Leads that come up through a turning robot base must be gripped soon after, so that their plugs never feel the twist. There are two such places in each robot, so we need 600 a year, and I want one part for both.

Each place has a flat round pad, 58 mm across, with two M6 threads at (±10, −6) from its centre, which is the datum. At one place a 38 mm band clamp holds the bundle with its centre at y = 40, 60 mm above the pad. Its M6 screw sits 32 mm below that centre. At the other, a 22 mm clamp has its centre at y = 32, 73 mm up, with the screw 24 mm below. The clamps' flat feet are 3 mm thick and 20 mm wide, and stand against a vertical face at y = 18.

Allow for 100 N from the leads in any direction. Nobody can reach a nut behind the face.

Both clamps end up against the same plane, y = 18, and differ only in the height of their screws: 60 − 32 = 28 mm and 73 − 24 = 49 mm. So one bracket with two threads serves both places, and one thread stays empty.

It is a 40 mm wide strip of S235, 4.76 mm thick, with a single bend. The flange rises to 76 mm. The foot runs from the face to 16 mm behind the pad's centre, so its corners stay inside the 58 mm pad, and the screw heads clear the bend.

As nobody can hold a nut, the flange is tapped; M6 gets nearly five turns in it. At the bend, 100 N at 73 mm gives 7,300 / (40 × 4.76² / 6) = 48 MPa. After bending and tapping the part is tumbled, to take the edges off beside the leads, and powder coated with both threads plugged, as powder in them would keep the M6 screws out.

The model, in OpenSCAD:

```openscad
// Clamp post. It has a thread for each size of clamp

$fn = 96;
eps = 0.01;

THICK = 4.76;
CLEARANCE = 6.6;  // M6
THREAD = 6;
J1_MOTOR_Z = 212;
CLIP_HOLE_Z = 272;
CLIP_BEND_R = 5;
POST_W = 40;
POST_H = 76;
POST_FOOT = [18, 16];
POST_SCREWS = [20, -6];
LEAD_CLAMP = 22;
LEAD_CLAMP_AT = [103, 26, 285];  // the clamp of the J1 and J2 motors' leads: bore; radius and bearing from the J1 motor, and height
ARM_CLAMP = 38;

// From the middle of a cable clamp to its screw.
function clamp_reach(bore) = bore / 2 + 13;

POST_THREADS = [
    CLIP_HOLE_Z - J1_MOTOR_Z - clamp_reach(ARM_CLAMP),
    LEAD_CLAMP_AT[2] - J1_MOTOR_Z - clamp_reach(LEAD_CLAMP)
];

function arc(centre, r, from, to, steps = 24) =
    [for (i = [0:steps])
        let (a = from + (to - from) * i / steps)
        centre + r * [cos(a), sin(a)]];

// The bent plate, seen from its side: y across, z up.
module fold() {
    bend = [POST_FOOT[0], 0] + (THICK + CLIP_BEND_R) * [-1, 1];
    polygon(concat(
        [[-POST_FOOT[1] - eps, 0]],
        arc(bend, CLIP_BEND_R + THICK, -90, 0),
        [[POST_FOOT[0], POST_H + eps], [POST_FOOT[0] - THICK, POST_H + eps]],
        arc(bend, CLIP_BEND_R, 0, -90),
        [[-POST_FOOT[1] - eps, THICK]]
    ));
}

// An outline that starts square, just below start, and ends with rounded corners.
module leg(start, end, radius) {
    hull() {
        translate([-POST_W / 2, start - eps])
            square([POST_W, eps]);
        for (k = [-1, 1])
            translate([k * (POST_W / 2 - radius), end - radius])
                circle(radius);
    }
}

module base() {
    difference() {
        mirror([0, 1])
            leg(-POST_FOOT[0], POST_FOOT[1], 6);
        for (k = [-1, 1])
            translate([k * POST_SCREWS[0] / 2, POST_SCREWS[1]])
                circle(d = CLEARANCE);
    }
}

module flange() {
    difference() {
        leg(0, POST_H, 12);
        for (z = POST_THREADS)
            translate([0, z])
                circle(d = THREAD);
    }
}

module clamp_post() {
    intersection() {
        rotate([90, 0, 90])
            linear_extrude(POST_W + 2, center = true)
                fold();
        translate([0, 0, -1])
            linear_extrude(POST_H + 2)
                base();
        rotate([90, 0, 0])
            linear_extrude(POST_H, center = true)
                flange();
    }
}

clamp_post();
```
